On a cable-flown camera dolly, this link joins one 4 mm flying cable to the hub; forty are needed a year, for use in rain. Measured from the swivel's centre along the pulled cable, it takes an 8 mm swivel pin with a 30 mm shoulder, square to the cable and to the drum's axis, through a knuckle 18 mm wide over its bushes and rounded to 8 mm radius, and it carries a winding drum centred 86 mm along and 42 mm to the side, whose 80 mm end face lies 5 mm below the cable's centre line and has a 68 mm bore, six M3 threads on a 74 mm circle and, midway between them, six 2.5 mm pins standing out 2.5 mm. The cable pulls 1,200 N in work and breaks at 12 kN, it twists the drum with 50 N·m, and a safety line passes through the drum's bore.

The pull should pass straight through the swivel, so I put the drum to one side and let the loaded turn run along the arm's axis. At 12 kN the fork needs strength without weight, so the arm is milled from 7075-T6.

The fork is 30 mm wide with an 18.2 mm slot, which leaves 0.2 mm play and two 5.9 mm lugs. Across the pin hole they carry 1,200 / (2 × 5.9 × 10) = 10 MPa. The slot ends 12 mm past the pin, 4 mm clear of the knuckle.

The spine is 12 mm thick, with four 8 mm holes that save 7 g. Under the drum it thins to 6.5 mm, so that the first turn can lie in line with the swivel. This 96 mm plate also forms one rim of the drum. A recess 80 mm across and 2.5 mm deep centres the drum. Six 2.6 mm blind holes, 3 mm deep, take the pins and so the torque. The 66 mm bore leaves room for the safety line. Sharp edges could cut the line when it takes load, so both are rounded to a 1 mm radius, which on the drum's side ends level with its 68 mm bore. The flange at the drum's other end has a 66 mm bore too, and I have asked its designer for the same radius on both edges.

The model, in CadQuery:

```python
"""Hub arm. The loaded turn lies against the ring plate, in line with the swivel, so the cable leaves square and pulls straight through the swivel. The spine's middle lies 3 mm below that line and the plate's 5.75 mm, so the pull still bends the arm."""

import math
import cadquery as cq

CLEAR = {3: 3.4, 4: 4.5, 5: 5.5, 6: 6.6}
LEAD_IN = 0.5
FORK_W = 30
FORK_GAP = 18.2
ARM_PIN_D = 8
ROOT_R, ROOT_END, ROOT_SLOT, SPINE_T, SPINE_END, ARM_T = 9, 17, 12, 12, 66, 6.5
ARM_HOLE_D, ARM_HOLES = 8, [(22 + 11 * k, -k) for k in range(4)]
ROPE_D = 4
RING_OD = 96
RING_DRUM = 80
RING_ID = 66
RING_ID_EDGE = 1  # radius on both edges of the bore, which must not cut the safety line
RING_FROM = -5
RING_PCD = 74
RING_SCREWS = 6
WRAP_R = (RING_DRUM + ROPE_D) / 2
RING_AT = (86, WRAP_R)
RING_PIN_HOLE, RING_PIN_DEPTH = 2.6, 3  # blind, in the arm


def disc(d, height, z):
    """A cylinder on the ring's axis, standing on z."""
    return cq.Workplane("XY", origin=(*RING_AT, z)).circle(d / 2).extrude(height)


# Spine and ring plate
chin = (
    RING_AT[0] + RING_OD / 2 * math.cos(math.radians(-72)),
    RING_AT[1] + RING_OD / 2 * math.sin(math.radians(-72)),
)
spine_mid = -ROOT_R + SPINE_T / 2
notch_x = RING_AT[0] - math.sqrt((RING_OD / 2) ** 2 - (RING_AT[1] - FORK_W / 2) ** 2)
arm = (
    cq.Workplane("XY", origin=(0, 0, -ROOT_R))
    .polyline([(0, -FORK_W / 2), (SPINE_END - 6, -FORK_W / 2), chin, (RING_AT[0], FORK_W / 2), (0, FORK_W / 2)])
    .close()
    .extrude(SPINE_T)
    .edges("|Z")
    .edges(cq.selectors.NearestToPointSelector((SPINE_END - 6, -FORK_W / 2, spine_mid)))
    .fillet(100)
    .union(disc(RING_OD, SPINE_T, -ROOT_R))
    .edges("|Z")
    .edges(cq.selectors.NearestToPointSelector((notch_x, FORK_W / 2, spine_mid)))
    .fillet(6.5)
)

# Room above the plate
arm = arm.cut(disc(RING_OD + 1, SPINE_T, ARM_T - ROOT_R)).cut(
    cq.Workplane("XY", origin=(SPINE_END, -FORK_W, ARM_T - ROOT_R)).box(
        2 * RING_AT[0] - SPINE_END, WRAP_R + FORK_W, 2 * ROOT_R - ARM_T, centered=False
    )
)

# Fork
root = (
    cq.Workplane("XZ", origin=(0, FORK_W / 2, 0))
    .moveTo(0, -ROOT_R)
    .lineTo(ROOT_END, -ROOT_R)
    .lineTo(ROOT_END, ROOT_R)
    .lineTo(0, ROOT_R)
    .threePointArc((-ROOT_R, 0), (0, -ROOT_R))
    .close()
    .extrude(FORK_W)
)
gap = (
    cq.Workplane("XY", origin=(ROOT_SLOT - FORK_W, 0, 0))
    .box(2 * FORK_W, FORK_GAP, 2 * ROOT_R)
    .edges("|Z")
    .fillet(4.2)
)
arm = (
    arm.union(root)
    .cut(gap)
    .copyWorkplane(cq.Workplane("XZ", origin=(0, -FORK_W / 2, 0)))
    .cskHole(ARM_PIN_D, ARM_PIN_D + 2 * LEAD_IN, 90)
)

# Drum seat and bore
arm = (
    arm.cut(disc(RING_DRUM, ARM_T, RING_FROM))
    .cut(disc(RING_ID, ARM_T, -ROOT_R))
    .edges("%CIRCLE")
    .filter(lambda e: abs(e.radius() - RING_ID / 2) < 0.01)
    .fillet(RING_ID_EDGE)
)

# Holes
arm_holes = (
    cq.Workplane("XY", origin=(0, 0, -ROOT_R))
    .pushPoints(ARM_HOLES)
    .circle(ARM_HOLE_D / 2)
    .extrude(SPINE_T)
)
ring_holes = (
    cq.Workplane("XY", origin=(*RING_AT, -ROOT_R))
    .polarArray(RING_PCD / 2, 0, 360, RING_SCREWS)
    .circle(CLEAR[3] / 2)
    .extrude(ARM_T)
)
ring_pins = (
    cq.Workplane("XY", origin=(*RING_AT, RING_FROM))
    .polarArray(RING_PCD / 2, 180 / RING_SCREWS, 360, RING_SCREWS)
    .circle(RING_PIN_HOLE / 2)
    .extrude(-RING_PIN_DEPTH)
)

result = arm.cut(arm_holes).cut(ring_holes).cut(ring_pins)
```
